Please design the turning half of a coffee grinder for espresso. Beans come from above, grounds leave below. It runs inside a fixed toothed ring at 600 rpm, counter-clockwise seen from above; the motor is rated at 150 W input, so it gives less than 2.4 N·m.

Heights z in mm on the common axis:

- Support: a shim of 14 mm on the shaft's shoulder, top at z −1.
- Shaft: 8 mm, with a flat 3.0 mm from the axis from z 5.6 up.
- Clamp: a spacer 13 mm across with an M4 screw presses down at z 13.
- Ring's tooth tips: radius 13.1 at z 14, 14.1 just above z 4, 14.5 just below it, 16.05 at z 0.5, 16.3 at its lower end, z 0; 28 teeth below z 4, 14 above. Its upper grooves reach radius 14.2 to 14.4. It shifts ±0.25 mm in height to set the grind.

The gap at the exit should be about 0.1 to 0.4 mm. Life: 11,000 cups of up to 12 g; 200,000 a year.

Wear and food contact ask for a hardened stainless steel, here 420. Cutting 35 teeth from bar 200,000 times a year would be slow, so the cone is metal injection moulded and hardened. Only the bore and the lower face are ground.

The upper part, from z 13 to 4, has seven coarse teeth. At the top there are up to 8.4 mm between its grooves and the ring's, enough to catch and crack a bean. Below z 4, 28 fine teeth take over. Their grooves fade from 1.2 mm deep to 0.05 mm, so no coarse piece slips out along them, and the gap at the exit sets the size.

A gap that small needs a true-running cone: the bore is ground to 8.02 mm over 7.5 mm of length. Above it a D-shaped hole takes the torque on the shaft's flat.

A ring-shaped hollow in the underside evens out the section for sintering and leaves a hub that stands on the shim.

The part in FreeCAD (millimetres):

```python
"""Cone burr."""

import FreeCAD as App
import Part
from FreeCAD import Vector
from math import cos, radians, sin, sqrt

CONE_BORE = 8.02
CONE_SEAT = 6.5


def star(teeth, tip, root, lag=0.25):
    """A burr's section: saw teeth whose steep face looks forward, or back with a lag of 0.75."""
    points = []
    for k in range(teeth):
        for r, turn in ((tip, 0), (root, lag)):
            angle = radians((k + turn) * 360 / teeth)
            points.append((r * cos(angle), r * sin(angle)))
    return points


def wire(z, outline):
    """The closed outline at height z."""
    points = [Vector(x, y, z) for x, y in outline]
    return Part.makePolygon(points + points[:1])


def stack(z0, outline0, z1, outline1):
    """Lofts between two (z, outline) levels."""
    return Part.makeLoft([wire(z0, outline0), wire(z1, outline1)], True, True)


def d_seat(d, flat, z0, z1):
    """The seat of a shaft with one flat: d across the round, flat across the flat."""
    y = flat - d / 2
    x = sqrt((d / 2) ** 2 - y**2)
    start = Vector(x, y, z0)
    end = Vector(-x, y, z0)
    arc = Part.Arc(start, Vector(0, -d / 2, z0), end).toShape()
    chord = Part.LineSegment(end, start).toShape()
    return Part.Face(Part.Wire([arc, chord])).extrude(Vector(0, 0, z1 - z0))


stock = 0

cone = (
    Part.Face(wire(-1 - stock, star(28, 16.3, 16.25)))
    .extrude(Vector(0, 0, 0.5 + stock))
    .fuse(stack(-0.5, star(28, 16.3, 16.25), 0.5, star(28, 15.7, 15.62)))
    .fuse(stack(0.5, star(28, 15.7, 15.62), 4, star(28, 13.6, 12.4)))
    .fuse(stack(4, star(7, 12.4, 10), 13, star(7, 8.5, 5.8)))
)

profile = [(6, -1.2), (13, -1.2), (9.5, 2.5), (6.5, 2.5), (6, -1.2)]
recess = Part.Face(Part.makePolygon([Vector(r, 0, z) for r, z in profile])).revolve(
    Vector(0, 0, 0), Vector(0, 0, 1), 360
)
bore = Part.makeCylinder(
    (CONE_BORE - 2 * stock) / 2,  # ground, so that the cone runs true
    CONE_SEAT + 1.2,
    Vector(0, 0, -1.2),
)

cone = cone.cut(recess).cut(bore).cut(d_seat(8.2, 7.2, CONE_SEAT, 13))

result = cone
Part.show(result)
```
